This link carries a robot's left arm from the twist drive to the elbow. Datum: shoulder centre; −x front, −y outward, z up.

Twist drive: mounting face z = −86, output up, pilot 64 mm, six M3 on 74 mm, two of them on the y axis. Its 80 mm case hangs below, ending at z = −171.

Elbow drive's output: y = −43, z = −280, facing outward; spigot 18 mm, M4 at eight of ten places on 28 mm (top and bottom free), 3 mm dowel 14 mm below. A 4 mm lead runs from the twist drive's tail to this axis, entering from outside.

The folded forearm, 90 mm thick, comes up in front, 40° from the arm.

Covers need M3 threads: at y = −51, (x, z) = (28, −124), (6, −172), (36.5, −209), (−12, −96); at y = 8, (38, −200); at y = −56, four on 70 mm round the elbow, at 45° to x and z; and (20.8, 35.9, −81), facing 60° from x toward y.

Bending 57 N m above, elbow peak 70. 100 yearly.

The forearm folds into the front and the drive fills the middle, so the metal has to go outside and behind. A flat bar on the outer side alone would twist under a sideways load. I use a deep angle instead: an outer wall 10.5 mm thick beside the drive, and a rear wall of about 5 mm that reaches inward to y = 8.

A ring closes the angle at the top. It is 10 mm thick, with the drive's screws sunk 4 mm. A block closes the bottom from z = −188, 17 mm below the drive's tail, which leaves the lead room to turn. The block slopes back to clear the folded forearm.

At the elbow the outer wall grows to 13 mm, and to 17 mm in a pad under the output screws. A slot of 30 × 8 mm, 80 mm above the elbow, takes the lead to the outside, and a groove leads it down to the axis.

It is milled from solid 7075. The pocket is open to the front and the inner side, so cutters reach it and the drive can go in. It goes in without its tail's cap, which follows from the side: output and dowel stand 20 mm above the mounting face and must pass under the ring, and with the cap on only 17 mm are free below.

The model, in FreeCAD:

```python
"""Left upper arm link."""

import math
import FreeCAD as App
import Part
from FreeCAD import Vector

UPPER_ARM = 280
LEAD = 0.5  # lead-in chamfer
CORNER = 10  # inside corners that the large cutter leaves
PITCH = {3: 0.5, 4: 0.7, 5: 0.8, 6: 1, 8: 1.25, 10: 1.5}
CLEAR = {3: 3.4, 4: 4.5, 5: 5.5, 6: 6.6, 8: 9}
X, Y, Z = Vector(1, 0, 0), Vector(0, 1, 0), Vector(0, 0, 1)


class M17:
    """A joint module about z. It seats on z = 0, with its output above and its motor below."""
    od = 80
    mount = (74, 3, 6)  # bolt circle, thread, count
    wall = 6  # of the link under the mounting screws
    out = (60, 7.5)  # the reducer's output: diameter, height
    hub = (36, 8.5, 28, 4, 8)  # diameter, height, bolt circle, thread, count
    spigot = 18
    dowel = 3
    pilot = out[0] + 4
    face = out[1] + hub[1]  # the output face


YOKE_DROP = 70
ELBOW_FACE, SPINE_T, SPINE_HALF = 43, 8, 19
RING_PAD, SPINE_BACK, NECK_BACK = 4, 3, 5  # what a link is thicker at a module's ring, and the upper arm on its outer side and over the elbow
ELBOW_EYE_T = 17


def polar(radius, angle):
    return radius * math.cos(math.radians(angle)), radius * math.sin(math.radians(angle))


def bolt_circle(pcd, count, start=None):
    """Places on a circle; unless told otherwise, the x axis stays free."""
    return [polar(pcd / 2, 360 * k / count + (180 / count if start is None else start)) for k in range(count)]


def outline(corners):
    """A face from corners (u, v); a third number is a radius."""
    bends = []
    for k, (u, v, *radius) in enumerate(corners):
        corner = Vector(u, v, 0)
        if not radius:
            bends.append((corner, None, corner))
            continue
        r = radius[0]
        before, after = corners[k - 1], corners[(k + 1) % len(corners)]
        back = (Vector(before[0], before[1], 0) - corner).normalize()
        ahead = (Vector(after[0], after[1], 0) - corner).normalize()
        half = back.getAngle(ahead) / 2
        run = r / math.tan(half)
        middle = corner + (back + ahead).normalize() * (r / math.sin(half) - r)
        bends.append((corner + back * run, middle, corner + ahead * run))
    edges = []
    for k, (start, middle, end) in enumerate(bends):
        last = bends[k - 1][2]
        if last.distanceToPoint(start) > 1e-6:
            edges.append(Part.LineSegment(last, start).toShape())
        if middle is not None:
            edges.append(Part.Arc(start, middle, end).toShape())
    return Part.Face(Part.Wire(edges))


def plate(corners, thick):
    return outline(corners).extrude(Z * thick)


def upright(shape, y, z=0):
    """Stands a plate up: its outline comes to lie in x and z, its thickness along -y."""
    return shape.transformed(App.Placement(Vector(0, y, z), App.Rotation(X, 90)).toMatrix())


def blended(radius, corners, thick):
    """A plate from a circle and a polygon, with a radius wherever they meet."""
    body = Part.makeCylinder(radius, thick).fuse(plate(corners, thick)).removeSplitter()
    meets = []
    for e in body.Edges:
        c = e.CenterOfMass
        if abs(c.z - thick / 2) < 0.01 and abs(math.hypot(c.x, c.y) - radius) < 0.01 and abs(c.y) > 1:
            meets.append(e)
    return body.makeFillet(CORNER, meets)


def rounded(middle, width, length, radius):
    """The corners of a rounded rectangle, with its middle on the v axis."""
    u, low, high = width / 2, middle - length / 2, middle + length / 2
    return [(-u, low, radius), (u, low, radius), (u, high, radius), (-u, high, radius)]


def rod(at, along, d, length):
    return Part.makeCylinder(d / 2, length, at, along)


def thread_in(m, grip):
    """The depth to tap for a screw that enters so far."""
    return grip + 1.6 * PITCH[m]


def post_hole(at, way):
    """A blind M3 tap with its core hole and drill point."""
    depth = thread_in(3, 5)
    low = depth + 1.6 * PITCH[3]
    core = 3 / 2 - PITCH[3] / 2
    along = way * -1
    thread = rod(at, along, 3, depth)
    drill = rod(at, along, 2 * core, low)
    point = Part.makeCone(core, 0, 0.6 * core, at + along * low, along)
    return thread.multiFuse([drill, point]).removeSplitter()


SPINE_OUT = ELBOW_FACE + SPINE_T
PANEL_POSTS = [(Vector(x, -SPINE_OUT, z), -Y) for x, z in ((28, -124), (6, -172))]
WALL_Y = 8  # the inner edge of the upper arm's rear wall
OUTER_ARM_POSTS = [(Vector(x, -SPINE_OUT, z), -Y) for x, z in ((36.5, -209), (-12, -96))]
INNER_ARM_POSTS = [(Vector(38, WALL_Y, -200), Y)]
ELBOW_CAP_POSTS = [(Vector(x, -SPINE_OUT - NECK_BACK, z - UPPER_ARM), -Y) for x, z in bolt_circle(70, 4)]

ARM_SEAT, ARM_FLOOR, ARM_ROOM, ARM_HEEL, ARM_CORNER = -YOKE_DROP - M17.face, -188, M17.od / 2 + 0.5, 31.5, 7.5  # the module's pocket
ARM_RING_POST = Vector(*polar(M17.od / 2 + 1.5, 60), ARM_SEAT + 5), Vector(*polar(1, 60), 0)
ARM_TOP, ARM_FRONT, ELBOW_EYE_R, ELBOW_PAD = ARM_SEAT + M17.wall + RING_PAD, -SPINE_HALF, 38.5, (38, 58, 10)
SPINE_FRONT = [(ARM_FRONT + 2, -190, 60), (ARM_FRONT, -170, 60), (ARM_FRONT, ARM_TOP)]
SPINE = [(22, ARM_TOP), (33, -100, 40), (39, -135, 80), (41, -222, 20), (28, -243, CORNER), (28, -UPPER_ARM), (ARM_FRONT + 2, -UPPER_ARM), *SPINE_FRONT]
SPINE_OUTER = [(-11, -182, 4), (31, -182, 4), (31, -228, 20), (26, -236, CORNER), (26, -UPPER_ARM), (-11, -UPPER_ARM)]
ELBOW_NECK = [(0, -190, 4), (26, -190, 4), (26, -UPPER_ARM), (0, -UPPER_ARM)]
ELBOW_BLOCK, BLOCK_FRONT = [(46, -215, 80), (44, -241), (35, -241), (-10, ARM_FLOOR, 10)], 15  # under the module, behind the folded forearm and the cable
HEEL = [(36, ARM_TOP), (43, -100, 40), (46, -130, 80), *ELBOW_BLOCK, (ARM_FRONT + 2, ARM_FLOOR), (ARM_FRONT, -170), SPINE_FRONT[-1]]
BACK_WALL = [(44.5, ARM_TOP), (46, -100, 80), *ELBOW_BLOCK, (BLOCK_FRONT, ARM_TOP)]
ARM_WAY = 80, 30, 8  # the cable's slot: above the elbow, length, width


def upper_arm_holes():
    holes = []
    for x, y in bolt_circle(M17.mount[0], M17.mount[2]):
        holes.append(rod(Vector(x, y, ARM_SEAT + M17.wall), Z, 6, RING_PAD))
        holes.append(rod(Vector(x, y, ARM_SEAT), Z, CLEAR[M17.mount[1]], M17.wall))
    # Two places of the circle stay free: one for the dowel, the other for the cables.
    for x, z in bolt_circle(M17.hub[2], M17.hub[4] + 2, 90):
        if abs(x) > 1:
            holes.append(rod(Vector(x, -ELBOW_FACE, z - UPPER_ARM), -Y, CLEAR[M17.hub[3]], ELBOW_EYE_T))
    holes.append(rod(Vector(0, -ELBOW_FACE, -UPPER_ARM - M17.hub[2] / 2), -Y, M17.dowel + 0.03, ELBOW_EYE_T))
    posts = PANEL_POSTS + OUTER_ARM_POSTS + INNER_ARM_POSTS + ELBOW_CAP_POSTS + [ARM_RING_POST]
    return holes + [post_hole(at, way) for at, way in posts]


def channel(wall):
    """A milled channel that ends at a wall, with the cutter's radius in its corners."""
    corners = [(-UPPER_ARM, ARM_SEAT), (wall, ARM_SEAT, ARM_CORNER), (wall, ARM_FLOOR, ARM_CORNER), (-UPPER_ARM, ARM_FLOOR)]
    return plate(corners, UPPER_ARM)


def module_pocket():
    """The room under the upper arm's ring, as it is milled from the inner side and from the front."""
    cuts = []
    for floor, wall in ((ARM_ROOM, ARM_HEEL), (ARM_HEEL, ARM_ROOM)):
        inner = upright(channel(wall), UPPER_ARM - floor)
        front = upright(channel(floor), wall).rotated(Vector(0, 0, 0), Z, -90)
        # The two channels meet in a mitre through the corner of the room
        corner, far = Vector(wall, -floor, -UPPER_ARM), 2 * UPPER_ARM
        a, b, c = corner + (X - Y) * far, corner + (Y - X) * far, corner - (X + Y) * far
        half = Part.Face(Part.makePolygon([a, b, c, a])).extrude(Z * UPPER_ARM)
        cuts.append(inner.common(half).fuse(front.cut(half)).removeSplitter())
    cuts.append(Part.makeBox(BLOCK_FRONT + UPPER_ARM, UPPER_ARM + ARM_ROOM, ARM_SEAT + UPPER_ARM, Vector(-UPPER_ARM, -ARM_ROOM, -UPPER_ARM)))
    return cuts


def make_upper_arm():
    """A deep angle round the module, closed at its top by the ring and at its bottom by a block over the elbow."""
    middle, length, width = ARM_WAY
    hub = Vector(0, -ELBOW_FACE, -UPPER_ARM)
    seat = Vector(0, 0, ARM_SEAT)

    plates = []
    for corners, thick in ((SPINE, SPINE_T), (SPINE_OUTER, SPINE_T + SPINE_BACK), (ELBOW_NECK, SPINE_T + NECK_BACK)):
        local = [(x, z + UPPER_ARM, *radius) for x, z, *radius in corners]
        plates.append(upright(blended(ELBOW_EYE_R, local, thick), -ELBOW_FACE, -UPPER_ARM))
    pad = rounded((ELBOW_PAD[1] - ELBOW_PAD[0]) / 4, *ELBOW_PAD)
    plates.append(upright(plate(pad, ELBOW_EYE_T), -ELBOW_FACE, -UPPER_ARM))
    plates.append(upright(plate(HEEL, ELBOW_FACE - ARM_HEEL), -ARM_HEEL))
    plates.append(upright(plate(BACK_WALL, WALL_Y + ARM_HEEL), WALL_Y))
    link = plates[0].multiFuse(plates[1:]).removeSplitter()
    for room in module_pocket():
        link = link.cut(room)
    link = link.removeSplitter()

    ring = [(ARM_FRONT, 0), (ARM_FRONT, -ELBOW_FACE), (HEEL[0][0], -ELBOW_FACE), (HEEL[0][0], -ARM_HEEL), (BACK_WALL[0][0], -ARM_HEEL), (BACK_WALL[0][0], WALL_Y + CORNER), (0, WALL_Y + CORNER)]
    link = link.fuse(blended(M17.od / 2 + 1.5, ring, M17.wall + RING_PAD).translated(seat)).removeSplitter()

    # The spigot's bore and the H7 pilot, each with its lead-in
    for at, along, d, depth in ((hub, -Y, M17.spigot, ELBOW_EYE_T), (seat, Z, M17.pilot, M17.wall + RING_PAD)):
        link = link.cut(rod(at, along, d, depth))
        link = link.cut(Part.makeCone(d / 2 + LEAD, d / 2, LEAD, at, along))

    top = -ELBOW_FACE - ELBOW_EYE_T
    for centre, long, depth in ((middle, length, ELBOW_EYE_T + 3), (middle / 2, middle, ELBOW_EYE_T - SPINE_T)):
        slot = plate(rounded(centre, width, long, width / 2), depth).removeSplitter()
        link = link.cut(upright(slot, top + depth, -UPPER_ARM))

    for hole in upper_arm_holes():
        link = link.cut(hole)
    return link.removeSplitter()


result = make_upper_arm()
Part.show(result)
```
